- Closes one end of a small tank that holds 13 litres of way oil on a grinder.
- The tank's body is a folded wrapper of 3 mm mild steel, 207 mm long. Its outside is 449 mm wide and 198 mm high, with 6 mm radii at all four corners.
- The wrapper's top is open, apart from a lip 23 mm wide along each side.
- A flat lid lies on the lips, level with the top of the wrapper. It reaches 10 mm past the wrapper's end and must also be supported across the opening.
- The rim of the machine's floor pan stands 15 mm from the wrapper's end.
- Oil depth about 142 mm; no seepage allowed.
- Coolant spray and grit outside.
- Annual quantity: 60.

A flat plate against the wrapper's end needs no fitting: it takes the wrapper's own outline, 449 x 198 mm with 6 mm corners. Edge and bend then run flush, and one weld follows the seam from lip to lip on the outside.

- **Top edge:** it runs straight across the opening between the two lips, so the lid is carried there too.
- **Thickness:** 3 mm, matched to the wrapper for even welding. The plate ends 7 mm inside the lid's edge, so drips fall clear of the joint, and 12 mm from the pan's rim.
- **Strength:** 142 mm of oil presses with about 0.0012 N/mm². Over the 443 mm inside width that gives 0.0012 x 443²/12/1.5 = 13 N/mm², so the sheet can stay flat, without ribs.
- **Making:** laser-cut mild steel, painted after welding against the coolant.

CAD program (OpenSCAD, mm):

```openscad
// Lubricator end.

$fn = 96;

FLOOR = 3;
TANK_T = 3;
LUBE_X = [293, 742];
LUBE_TOP = 205;
CORNER_R = 6;

length = LUBE_X[1] - LUBE_X[0];
height = LUBE_TOP - 4 - FLOOR;

// A plate standing on the X axis, its thickness along Y, with corners of radius r.
module plate(length, thickness, height, r) {
    translate([0, thickness, 0])
        rotate([90, 0, 0])
            linear_extrude(thickness)
                offset(r)
                    translate([r, r])
                        square([length - 2 * r, height - 2 * r]);
}

plate(length, TANK_T, height, CORNER_R);
```
